Main body of a tiltrotator: it swings under the hitch and holds the worm drive that turns the tool. 400 a year. Datum: where tilt axis x and rotation axis z cross; z up.

- Hitch ears: radius 45, x ±224 to ±260, a 4 mm washer on each face, 45 mm pins, swing 40° each way.
- Cylinder eyes: 30 mm pins along x at x −150, y ±215, z −140; bearings 33.6 wide; 71 kN each.
- Worm: along y at x 144.6, z −97, 72 over the thread, bush seats 82; cap face at y −178, motor face at y 120; thrust 58 kN both ways, on a collar of 94 at y −164 to −152 with a 4 mm disc on each side.
- Wheel: 244 across, above z −125.
- Slide bearing: 192 outside, z −158 to −128, with a 3 mm disc of 240 above and below.
- Lower seal: 270 outside. Top cover at z −48, its spigot sealed in the gear room's bore by a 3 mm O-ring.
- Gear oil inside; mud and water outside.

Forks, gear room and worm tunnel run into each other at right angles, and 400 a year pay for a pattern. I therefore cast the housing in ductile iron, which stands shock. The mould parts at the worm's axis, with 1.5° of draft both ways and 3 mm of stock on most machined faces. The rod eyes and the lip at the lower rim stand out below that parting and would tear the sand, so outside cores must form the mould over them.

Draft widens the tilt forks upward and the rod slots downward, and so eats into their stock. I therefore cast a pad 2 mm thick inside each ear, 42 in radius like the washer that runs there, which keeps 3.5 mm of stock at its top. Round the pad, the ear's rim may keep some casting skin, but no washer bears on it. The cheeks of the slots are cast 2.5 mm further in, which keeps 3.9 mm at the rod pins and 3.0 mm at the bottom. Without pads and thicker cheeks, 1.5 mm, 1.4 mm and 0.5 mm would be left, and casting skin might stay on.

The drum is 157 in radius round a gear room of 128, so the wall is about 29 mm. A ledge 30 mm high carries the slide bearing and a disc on each face.

The tilt forks are milled 44.4 wide: ear 36, two washers of 4, and 0.4 of play. Pockets cored from below lighten the wedges under them, and drain holes let water out of the fork floors.

The eyes lie in slots of 34 between cheeks about 27 thick. At 71 kN, the pin bears with 71,000 / (2 × 30 × 27) = 44 MPa. The worm's bore and the gear room have tapered mouths, 2.5 mm long at 20°, so cap, motor flange and top cover do not cut their O-rings. A 1 mm chamfer at 45° has an edge that can cut them.

The model, in build123d:

```python
"""Rotor housing."""

import math
from functools import cache
from typing import NamedTuple
from build123d import *

LEAD_IN = 1
RING_LEAD, RING_LEAD_ANGLE = 2.5, 20  # at the mouth of a bore that squeezes an O-ring, to ISO 3601-2
DRILL_POINT = 0.18  # by diameter
G14, G38, G12 = 13.16, 16.66, 20.96
TAP_DRILL = {G14: 11.8, G38: 15.25, G12: 19}
HITCH_END_X, HITCH_END_T = 222, 40
EAR_R = 45
TILT_PIN_D = 45
TILT_WASHER_T = 4
EAR_SEAT = 2
FORK_PLAY = 0.2  # each side
FORK_IN = HITCH_END_X + EAR_SEAT - TILT_WASHER_T - FORK_PLAY
FORK_OUT = HITCH_END_X + HITCH_END_T - EAR_SEAT + TILT_WASHER_T + FORK_PLAY
POCKET_ROOF = -84  # under the tilt forks
FORK_DECK, FORK_FLOOR, FORK_FACED, FORK_HALF, FORK_ROOT, EAR_BACK, EAR_FACE = -58, -63, -48, 106, 95, 194, 292
FLAG_DROP = 68
CYL_X = -150
ROD_PIN_Y, ROD_PIN_Z, ROD_PIN_D = 215, -140, 30
ROD_FORK = 34
MODULE = 6
TEETH = 38
WORM_PITCH_D = 60
HELIX = math.degrees(math.asin(MODULE / WORM_PITCH_D))
WHEEL_PITCH_D = MODULE * TEETH / math.cos(math.radians(HELIX))
WORM_X, WORM_Z = (WHEEL_PITCH_D + WORM_PITCH_D) / 2, -97
WORM_SEAT_D = 82
WORM_BUSH_L = 40
COLLAR_END = -152
THRUST_ROOM_D = 96
THRUST_T = 4
THRUST_SHOULDER = COLLAR_END + THRUST_T
MOTOR_SCREWS = 106.4
HOUSING_TOP, HOUSING_BOTTOM, DRUM_R, LIP_R, LIP_TOP = -48, -175, 157, 167, -158
DRAFT, STOCK = 1.5, 3
GEAR_ROOM_D, LEDGE_TOP, LEDGE_BOTTOM, LEDGE_D, SEAL_ROOM_D = 256, -128, -158, 192, 270
WORM_CORE_D, NEAR_FACE, FAR_FACE, FAR_BARREL_R = 77, -178, 120, 68
NEAR_SEAT_END, FAR_SEAT_END = THRUST_SHOULDER + WORM_BUSH_L, 76
CAP_R = 82
CAP_FLAT = 71
CAP_SCREW_R = 68
CAP_SCREW_STEP = 28
ROD_BOSS_R, ROD_RIB_T, ROD_SLOT_END = 33, 30, 172
ROD_RIB_X = ROD_FORK / 2 - 2 + ROD_RIB_T / 2
ROD_RIB_IN = 2.5  # the cheeks are cast so much further into the slot, to keep stock at its bottom
PAD_Y, PAD_X, PAD_Z, PAD = 160, -14, -101, (96, 54)
RIVETS = (35, 16)
RIVET_D = 3
GREASE_POINT = (48, -146, -112)
COVER_SCREW_R = 137
COVER_SCREW_ANGLES = (48, 125, 235, 312)
LEVEL_PLUG_Z = -105
DOWN = (0, 0, -1)
FRONT = (1, 0, 0)
FAR = (0, 1, 0)
NEAR = (0, -1, 0)
SIDES = (-1, 1)  # near, far; or rear, front
COARSE = {3: 0.5, 4: 0.7, 5: 0.8, 6: 1, 8: 1.25, 10: 1.5, 12: 1.75, 16: 2, 24: 3}


class Bore(NamedTuple):
    """A hole from its mouth along way. kind: blind, through, flat (counterbore) or fit (reamed); pitch: it is tapped; sink: it is countersunk so wide."""
    at: tuple
    way: tuple
    d: float
    depth: float
    kind: str = "blind"
    pitch: float = 0
    sink: float = 0

    @property
    def drill_d(self):
        return TAP_DRILL.get(self.d, round(self.d - self.pitch + 0.001, 1)) if self.pitch else self.d

    @property
    def drill_depth(self):
        return self.depth + (2 * self.pitch if self.kind == "blind" else 0)


def tapped(at, way, d, depth, kind="blind", pitch=0):
    return Bore(at, way, d, depth, kind, pitch or COARSE[d])


def drill(holes, points=False):
    """points: blind and reamed holes end in the cone of a 140 degree drill."""
    cuts = [Solid.make_cylinder(d / 2, depth, Plane(h.at, z_dir=h.way)) for h in holes for d, depth in {(h.d, h.depth), (h.drill_d, h.drill_depth)}]
    tips = [Solid.make_cone(h.drill_d / 2, 0, DRILL_POINT * h.drill_d, Plane(h.at, z_dir=h.way).offset(h.drill_depth)) for h in holes if points and h.kind in ("blind", "fit")]
    sinks = [Solid.make_cone(h.sink / 2, 0, h.sink / 2, Plane(h.at, z_dir=h.way)) for h in holes if h.sink]
    add(cuts + tips + sinks, mode=Mode.SUBTRACT)


def polar(r, angle):
    return r * math.cos(math.radians(angle)), r * math.sin(math.radians(angle))


def four(x, y):
    return [(x, y), (-x, y), (-x, -y), (x, -y)]


def rod(d, z0, z1, mode=Mode.ADD):
    with Locations((0, 0, (z0 + z1) / 2)):
        Cylinder(d / 2, z1 - z0, mode=mode)


def block(x0, x1, y0, y1, z0, z1, mode=Mode.ADD):
    with Locations(((x0 + x1) / 2, (y0 + y1) / 2, (z0 + z1) / 2)):
        Box(abs(x1 - x0), abs(y1 - y0), abs(z1 - z0), mode=mode)


def rod_along(at, way, d, length, mode=Mode.ADD):
    add(Solid.make_cylinder(d / 2, length, Plane(at, z_dir=way)), mode=mode)


def outline(*corners):
    """A sketch through corners (x, y) or (x, y, radius), anticlockwise."""
    with BuildSketch() as flat:
        Polygon(*[c[:2] for c in corners], align=None)
        for x, y, *radius in corners:
            if radius:
                fillet(flat.vertices().sort_by_distance((x, y, 0))[0], radius[0])
    return flat.sketch


def belted(*circles):
    """A sketch of arcs and their tangents, anticlockwise round circles (x, y, r); r < 0 is hollow, r = 0 a corner."""
    runs = []
    for (x0, y0, r0), (x1, y1, r1) in zip(circles, circles[1:] + circles[:1]):
        way = math.atan2(y1 - y0, x1 - x0) - math.asin((r1 - r0) / math.hypot(x1 - x0, y1 - y0))
        out = Vector(math.sin(way), -math.cos(way))
        runs.append((Vector(x0, y0) + out * r0, Vector(x1, y1) + out * r1, Vector(math.cos(way), math.sin(way))))
    with BuildSketch() as flat:
        with BuildLine():
            for (a, b, way), (c, _, _), circle in zip(runs, runs[1:] + runs[:1], circles[1:] + circles[:1]):
                Line(a, b)
                if circle[2]:
                    TangentArc(b, c, tangent=way)
        make_face()
    return flat.sketch


def creases(solid):
    """The edges at which two faces meet at an angle."""
    beside = {}
    for face in solid.faces():
        for edge in face.edges():
            beside.setdefault(edge, []).append(face)
    return [edge for edge, faces in beside.items() if len(faces) == 2 and faces[0].normal_at(edge @ 0.5).dot(faces[1].normal_at(edge @ 0.5)) < 0.97]


SLOPE = math.tan(math.radians(DRAFT))
CAST_TOP, CAST_BOTTOM = HOUSING_TOP + STOCK, HOUSING_BOTTOM - STOCK
WORM_AXIS = Plane((WORM_X, 0, WORM_Z), x_dir=FRONT, z_dir=FAR)


def drafted(a0, a1, z0, z1, r_low=0, r_high=0):
    """A section that is a0 to a1 wide at the parting and narrows up to z1 and down to z0."""
    low, high = SLOPE * (WORM_Z - z0), SLOPE * (z1 - WORM_Z)
    down, up = [r_low][:r_low], [r_high][:r_high]
    return outline((a0 + low, z0, *down), (a1 - low, z0, *down), (a1, WORM_Z), (a1 - high, z1, *up), (a0 + high, z1, *up), (a0, WORM_Z))


def slab(plane, a0, a1):
    """All between two drafted faces."""
    with BuildPart() as piece:
        extrude(plane * drafted(a0, a1, CAST_BOTTOM - 10, EAR_R + 10), 400, both=True)
    return piece.part


def drawn(plan, z0, z1):
    """A plan at the parting, drawn down to z0 and up to z1."""
    with BuildPart() as piece:
        for z in (z0, z1):
            extrude(Plane.XY.offset(WORM_Z) * plan, z - WORM_Z, taper=DRAFT)
    return piece.part


def worm_barrel():
    near, far = NEAR_FACE - STOCK, FAR_FACE + STOCK
    with BuildPart() as piece:
        revolve(Plane.XY.offset(WORM_Z) * Pos(WORM_X, 0) * outline((0, near - 9), (CAP_R, near - 9), (CAP_R, -154, 6), (72, -150, 4), (70, -118, 14), (52, -104, 10), (48, -80),
                                                                   (48, 70), (52, 84, 8), (FAR_BARREL_R, 94, 8), (FAR_BARREL_R, far + 9), (0, far + 9)), Axis(WORM_AXIS.origin, FAR))
        block(0, 300, near - 9, far + 9, WORM_Z - CAP_FLAT, WORM_Z + CAP_FLAT, Mode.INTERSECT)
        add(slab(Plane.YZ, near - 2, far + 2), mode=Mode.INTERSECT)
    return piece.part


def tilt_fork():
    """Two ears on the wedge that carries them: plan, side view and end view, with rounded edges."""
    face, top = EAR_FACE + 2 * STOCK, EAR_R + 15
    plan = [(198, FORK_HALF, 30), (262, 55, 30), (face, 53, 14)]
    with BuildPart() as piece:
        add(drawn(outline((FORK_ROOT, -FORK_HALF), *[(x, -y, r) for x, y, r in plan], *plan[::-1], (FORK_ROOT, FORK_HALF)), -160, EAR_R + 5))
        extrude(Plane.XZ * outline((FORK_ROOT, -152), (200, -152, 30), (268, -110, 20), (face + 5, -108), (face + 5, top), (FORK_OUT - 1, top), (FORK_OUT - 4.5, FORK_FLOOR, 10),
                                   (FORK_IN + 4.5, FORK_FLOOR, 10), (FORK_IN + 1, top), (EAR_BACK + 1, top), (EAR_BACK - 1, 2, 30), (152, -64, 20), (FORK_ROOT, -64)), 150, both=True, mode=Mode.INTERSECT)
        extrude(Plane.YZ.offset(FORK_ROOT - 5) * belted((0, 0, EAR_R), (-76, FORK_DECK + 28, -28), (-130, FORK_DECK - 2, 0), (-130, -170, 0), (130, -170, 0), (130, FORK_DECK - 2, 0),
                                                        (76, FORK_DECK + 28, -28)), face - FORK_ROOT + 10, mode=Mode.INTERSECT)
        for above, radius in ((True, 6), (False, 8)):
            fillet([edge for edge in creases(piece.part) if edge.center().X > FORK_ROOT + 5 and (edge.center().Z > WORM_Z) == above], radius)
        with BuildPart() as pads:  # stock inside the ears, where the washers run; down to the floor, so that the sand draws
            extrude(Plane.YZ.offset(FORK_IN - 1) * belted((0, 0, EAR_R - 3), (1 - EAR_R, FORK_FLOOR + 1, 0), (EAR_R - 1, FORK_FLOOR + 1, 0)), FORK_OUT - FORK_IN + 2)
            extrude(Plane.XZ * outline((FORK_IN + STOCK + 3.5, FORK_FLOOR), (FORK_OUT - STOCK - 3.5, FORK_FLOOR), (FORK_OUT - STOCK, top), (FORK_IN + STOCK, top)), 150, both=True, mode=Mode.SUBTRACT)
    return piece.part


def rod_rib(x):
    """One cheek of both rod forks."""
    half = (ROD_RIB_T + ROD_RIB_IN) / 2 + 0.5
    with BuildPart() as piece:
        extrude(Plane.YZ.offset(x) * belted((ROD_PIN_Y, ROD_PIN_Z, ROD_BOSS_R), (178, -58, -48), (75, -102, 41), (-75, -102, 41), (-178, -58, -48), (-ROD_PIN_Y, ROD_PIN_Z, ROD_BOSS_R)), half + 0.3, both=True)
        fillet(creases(piece.part), 8)
        add(slab(Plane.XZ, x - half, x + half), mode=Mode.INTERSECT)
    return piece.part


def fork_pockets():
    """Cored from below, so that no wall is thicker than 60."""
    pockets = []
    for turn, half in ((0, [(205, 76), (258, 36)]), (180, [(174, 72), (204, 72), (258, 36)])):
        with BuildPart() as pocket:
            extrude(Plane.XY.offset(POCKET_ROOF) * Rot(0, 0, turn) * outline(*[(x, -y, 9) for x, y in half], *[(x, y, 9) for x, y in half[::-1]]), CAST_BOTTOM - 20 - POCKET_ROOF, taper=DRAFT)
        pockets.append(pocket.part)
    return pockets


@cache
def housing_outside():
    """The casting, solid, with its machining stock."""
    with BuildPart() as piece:
        revolve(Plane.XZ * outline((0, CAST_BOTTOM), (DRUM_R - SLOPE * (WORM_Z - CAST_BOTTOM), CAST_BOTTOM), (DRUM_R, WORM_Z), (DRUM_R - SLOPE * (CAST_TOP - WORM_Z), CAST_TOP), (0, CAST_TOP)), Axis.Z)
        with BuildPart() as lip:
            revolve(Plane.XZ * outline((140, HOUSING_BOTTOM + 1), (LIP_R, HOUSING_BOTTOM + 1, 4), (LIP_R, LIP_TOP, 5), (140, LIP_TOP + 16)), Axis.Z)
            block(CYL_X + ROD_RIB_X, 72, -LIP_R - 1, LIP_R + 1, CAST_BOTTOM, WORM_Z, Mode.INTERSECT)
        with BuildPart() as pads:
            extrude(Plane.XZ * drafted(PAD_X - PAD[0] / 2, PAD_X + PAD[0] / 2, PAD_Z - PAD[1] / 2, PAD_Z + PAD[1] / 2, 6, 6), PAD_Y + 9, both=True)
            add(slab(Plane.YZ, -PAD_Y - STOCK, PAD_Y + STOCK), mode=Mode.INTERSECT)
        fork = tilt_fork()
        add([worm_barrel(), fork, Rot(0, 0, 180) * fork, *[rod_rib(CYL_X + s * (ROD_RIB_X - ROD_RIB_IN / 2)) for s in SIDES]])
        with BuildSketch(Plane.XY.offset(WORM_Z - 1)):
            with Locations(*[(CYL_X, s * 110) for s in SIDES]):
                SlotOverall(84, 22, rotation=90)  # the gap between the ribs runs on under the fork
        extrude(amount=CAST_BOTTOM - WORM_Z, taper=-DRAFT, mode=Mode.SUBTRACT)
    return piece.part


@cache
def housing_room(prints=0):
    """What the main core leaves: the gear room and the worm's tunnel."""
    top, bottom = CAST_TOP + 1 + prints, CAST_BOTTOM - 1 - prints
    upper, ledge, lower = GEAR_ROOM_D / 2 - STOCK, LEDGE_D / 2 - STOCK, SEAL_ROOM_D / 2 - STOCK
    with BuildPart() as piece:
        revolve(Plane.XZ * outline((0, bottom), (lower, bottom), (lower, LEDGE_BOTTOM - STOCK), (ledge, LEDGE_BOTTOM - STOCK), (ledge, LEDGE_TOP + STOCK), (upper, LEDGE_TOP + STOCK), (upper, top), (0, top)), Axis.Z)
        rod_along((WORM_X, NEAR_FACE - 9 - prints, WORM_Z), FAR, WORM_CORE_D, FAR_FACE - NEAR_FACE + 18 + 2 * prints)
    return piece.part


CAP_SCREWS = [polar(CAP_SCREW_R, k * CAP_SCREW_STEP + turn) for turn in (0, 180) for k in range(-2, 3)]
COVER_SCREWS = [polar(COVER_SCREW_R, a) for a in COVER_SCREW_ANGLES]
ROD_SCREW_X = CYL_X - ROD_RIB_X
TILT_BORE_L, FAR_FACE_X = EAR_FACE - EAR_BACK + 20, WORM_X - FAR_BARREL_R - 2
HOUSING_HOLES = [
    *[tapped((x, y, HOUSING_TOP), DOWN, 10, 18) for x, y in COVER_SCREWS],
    *[tapped((WORM_X + x, NEAR_FACE, WORM_Z + z), FAR, 10, 18) for x, z in CAP_SCREWS],
    *[tapped((WORM_X, FAR_FACE, WORM_Z + s * MOTOR_SCREWS / 2), NEAR, 12, 20) for s in SIDES],
    *[tapped((s * EAR_FACE, 0, -FLAG_DROP), (-s, 0, 0), 12, 20) for s in SIDES],
    *[tapped((ROD_SCREW_X, s * (ROD_PIN_Y + ROD_BOSS_R), ROD_PIN_Z), (0, -s, 0), 10, ROD_BOSS_R - 10, "through") for s in SIDES],
    *[Bore((PAD_X + x, -PAD_Y, PAD_Z + z), FAR, RIVET_D, 7) for x, z in four(*RIVETS)],
    Bore((GREASE_POINT[0], -DRUM_R, GREASE_POINT[2]), FAR, 20, DRUM_R + GREASE_POINT[1], "flat"), tapped(GREASE_POINT, FAR, 10, 8, pitch=1),
    tapped((PAD_X, PAD_Y, LEVEL_PLUG_Z), NEAR, 16, 36, "through", 1.5)]
TILT_BORES = [Bore((s * EAR_FACE, 0, 0), (-s, 0, 0), TILT_PIN_D, TILT_BORE_L, sink=TILT_PIN_D + 2 * LEAD_IN) for s in SIDES]
FORK_DRAINS = [Bore((s * (HITCH_END_X + HITCH_END_T / 2), y, FORK_FLOOR), DOWN, 9, FORK_FLOOR - POCKET_ROOF, "through") for s in SIDES for y in (-33, -11, 11, 33)]

with BuildPart() as cuts:
    rod(2 * DRUM_R, HOUSING_TOP, CAST_TOP + 30)  # cover seat
    rod(2 * LIP_R, CAST_BOTTOM - 1, HOUSING_BOTTOM)
    revolve(Plane.XZ * outline((0, HOUSING_BOTTOM), (SEAL_ROOM_D / 2 + LEAD_IN, HOUSING_BOTTOM), (SEAL_ROOM_D / 2, HOUSING_BOTTOM + LEAD_IN), (SEAL_ROOM_D / 2, LEDGE_BOTTOM),
                               (LEDGE_D / 2, LEDGE_BOTTOM), (LEDGE_D / 2, LEDGE_TOP), (GEAR_ROOM_D / 2, LEDGE_TOP), (GEAR_ROOM_D / 2, HOUSING_TOP - RING_LEAD),
                               (GEAR_ROOM_D / 2 + RING_LEAD * math.tan(math.radians(RING_LEAD_ANGLE)), HOUSING_TOP), (0, HOUSING_TOP)), Axis.Z)  # with a lead-in for the cover's O-ring
    block(WORM_X - 100, WORM_X + 100, NEAR_FACE - 20, NEAR_FACE, -200, 0)  # faces for cap and motor
    block(FAR_FACE_X, WORM_X + 80, FAR_FACE, LIP_R + 1, -200, 0)
    rod_along((WORM_X, NEAR_FACE, WORM_Z), FAR, WORM_SEAT_D, NEAR_SEAT_END - NEAR_FACE)
    rod_along((WORM_X, NEAR_FACE, WORM_Z), FAR, THRUST_ROOM_D, THRUST_SHOULDER - NEAR_FACE)
    rod_along((WORM_X, FAR_FACE, WORM_Z), NEAR, WORM_SEAT_D, FAR_FACE - FAR_SEAT_END)
    for y, way, d in ((NEAR_FACE, FAR, THRUST_ROOM_D), (FAR_FACE, NEAR, WORM_SEAT_D)):  # lead-ins for the O-rings of cap and motor flange
        add(Solid.make_cone(d / 2 + RING_LEAD * math.tan(math.radians(RING_LEAD_ANGLE)), d / 2, RING_LEAD, Plane((WORM_X, y, WORM_Z), z_dir=way)))
    for s in SIDES:
        block(s * FORK_IN, s * FORK_OUT, -150, 150, FORK_FACED, EAR_R + 1)
        block(s * EAR_FACE, s * (EAR_FACE + 20), -80, 80, -120, EAR_R + 1)
        block(PAD_X - 60, PAD_X + 60, s * PAD_Y, s * (PAD_Y + 10), PAD_Z - 35, PAD_Z + 35)
        block(CYL_X - ROD_FORK / 2, CYL_X + ROD_FORK / 2, s * ROD_SLOT_END, s * (ROD_PIN_Y + 40), CAST_BOTTOM, WORM_Z)
        rod_along((CYL_X - 60, s * ROD_PIN_Y, ROD_PIN_Z), FRONT, ROD_PIN_D, 120)
with BuildPart() as piece:
    add(housing_outside())
    add([housing_room() + cuts.part, *fork_pockets()], mode=Mode.SUBTRACT)
    drill(HOUSING_HOLES + FORK_DRAINS + TILT_BORES)

result = piece.part
```
